We need the left wall of a robot's chassis, 400 a year. It stands on the base plate, carries the deck and takes two fans.

Datum: middle of the wall's outer face, at the base plate's top; plus is toward the robot's front.

- Base plate: 8 mm thick, with 8.7 mm holes at ±270, centred 1.5 inside the datum face.
- Neighbouring walls: they meet this one at 45°; the outer corners are 570 apart.
- Deck: underside 184 up; M6 screws 19 outside the face, at ±40 and ±150.
- Skirt screws: 27 outside, at −200, 70 and 235, with 9.5 mm heads, driven from above after the wall is in place.
- Fans: 80 mm square, outside, centred at −148 and −20, 96 up, screws on a 71.5 mm square. They blow in; fingers must stay out. Their leads enter at −84, 75 up.
- Light leads: at ±268, 34 up.

A push on the robot's tower loads the wall with 470 N, up or down. Floors are mopped.

The wall joins a welded steel chassis, so it is 3 mm S235, laser cut, bent once and powder coated after welding. Two 8 mm tenons drop into the base plate's round holes and locate it without a fixture stop. It is 567.4 long, so that the walls meet at their inner edges and leave an outside groove for the weld.

The top flange turns outward under the deck and holds clinched M6 nuts in 8.7 mm holes. If the two middle nuts carry it all and only 40 mm of flange works beside each, 470 N bends it with 470/2 × 20.5 / 60 = 80 MPa, against 235. Three 16 mm notches, open to the flange's edge, let the skirt's screws and their driver pass.

Each fan blows through a 76 mm opening with six 3 mm bars. The bars are cut from the wall itself, leave gaps of 8 to 9 mm against fingers and keep about three quarters of the area open. The fan screws go into tapped M4 holes. All lead holes are 16 mm and take the same push-in bush.

The part in CadQuery (millimetres):

```python
"""Side wall. The fans blow in through its two grilles.

x runs forward from the wall's middle. z counts from the floor: the brief's datum, the base plate's top, is at z = 163."""

from math import radians, tan
import cadquery as cq

MID_Y = 20  # the waist is symmetric about this
WAIST_Y = 365
WAIST_CORNER = 80
WAIST_T = 3
WAIST_FLANGE = 32
BASE_Z = 155
BASE_T = 8
DECK_Z = 347
DECK_NUT_OUT = 19
SIDE_NUTS = (-150, -40, 40, 150)
DRIVER_WAY = 16
TENON_H = 6
WALL_TENON_W = 8
SIDE_TENON_X = 270
LIGHT_Z = 197
SIDE_LIGHT_L = 560
LIGHT_LEAD = 12
LIGHT_HOLE = 16
SKIRT_SCREW_OUT = 27
SKIRT_SCREW_YS = (-180, 90, 255)
FAN_Y = -64
FAN_Z = 259
FAN_PITCH = 128
FAN_HOLES = 71.5
FAN_LEAD_Z = 238
AIR_WAY_D = 76
GRILLE_BARS = 6
GRILLE_BAR = 3
GRILLE_PITCH = 11


def tand(angle):
    return tan(radians(angle))


def grid(w, h):
    return [(x * w / 2, y * h / 2) for x in (-1, 1) for y in (-1, 1)]


def shifted(spots, *centres):
    return [(x + u, y + v) for u, v in centres for x, y in spots]


SIDES = (-1, 1)
BASE_TOP = BASE_Z + BASE_T
WALL_SHORT = 2 * WAIST_T * tand(22.5) + 0.1  # the walls meet at their inner edges
SIDE_LEAD_X = SIDE_LIGHT_L / 2 - LIGHT_LEAD
FANS = [(FAN_Y - MID_Y + s * FAN_PITCH / 2, FAN_Z) for s in SIDES]  # along the left wall, and high
FAN_SCREWS = shifted(grid(FAN_HOLES, FAN_HOLES), *FANS)
FAN_LEAD_AT = (FAN_Y - MID_Y, FAN_LEAD_Z)


def wall_tenons(x):
    return (
        cq.Workplane("XY", origin=(0, -WAIST_T / 2, BASE_TOP - TENON_H))
        .pushPoints([(s * x, 0) for s in SIDES])
        .box(WALL_TENON_W, WAIST_T, TENON_H, centered=(True, True, False))
    )


def waist_wall(length, nuts, tenon_x, leads, screws):
    """Stands on the base plate with its outside at y = 0; the deck is screwed to its flange, which is notched over the skirt's screws."""
    under = DECK_Z - WAIST_T
    bend = under - WAIST_T
    wall = (
        cq.Workplane("YZ")
        .moveTo(-WAIST_T, BASE_TOP)
        .lineTo(-WAIST_T, bend)
        .tangentArcPoint((WAIST_T, DECK_Z), relative=False)
        .lineTo(WAIST_FLANGE, DECK_Z)
        .lineTo(WAIST_FLANGE, under)
        .lineTo(WAIST_T, under)
        .tangentArcPoint((0, bend), relative=False)
        .lineTo(0, BASE_TOP)
        .close()
        .extrude((length - WALL_SHORT) / 2, both=True)
        .union(wall_tenons(tenon_x))
    )
    deck = cq.Workplane("XY", origin=(0, 0, DECK_Z))
    nut_holes = deck.pushPoints([(x, DECK_NUT_OUT) for x in nuts]).circle(4.35).extrude(-WAIST_T)
    lead_holes = cq.Workplane("XZ").pushPoints([(x, LIGHT_Z) for x in leads]).circle(LIGHT_HOLE / 2).extrude(WAIST_T)
    notches = (
        cq.Workplane("XY", origin=(0, 0, DECK_Z))
        .pushPoints([(x, SKIRT_SCREW_OUT + DRIVER_WAY / 2) for x in screws])
        .slot2D(2 * DRIVER_WAY, DRIVER_WAY, 90)
        .extrude(-WAIST_T)
    )
    return wall.cut(nut_holes).cut(lead_holes).cut(notches)


wall = waist_wall(2 * (WAIST_Y - WAIST_CORNER), SIDE_NUTS, SIDE_TENON_X, (-SIDE_LEAD_X, SIDE_LEAD_X), [y - MID_Y for y in SKIRT_SCREW_YS])

bar_xs = [(i - (GRILLE_BARS - 1) / 2) * GRILLE_PITCH for i in range(GRILLE_BARS)]
bars = (
    cq.Workplane("XZ")
    .pushPoints(shifted([(x, 0) for x in bar_xs], *FANS))
    .rect(GRILLE_BAR, AIR_WAY_D)
    .extrude(WAIST_T)
)
air_ways = cq.Workplane("XZ").pushPoints(FANS).circle(AIR_WAY_D / 2).extrude(WAIST_T).cut(bars)
wall = wall.cut(air_ways)

for size, spots in ((4, FAN_SCREWS), (LIGHT_HOLE, [FAN_LEAD_AT])):
    wall = wall.cut(cq.Workplane("XZ").pushPoints(spots).circle(size / 2).extrude(WAIST_T))

result = wall
```
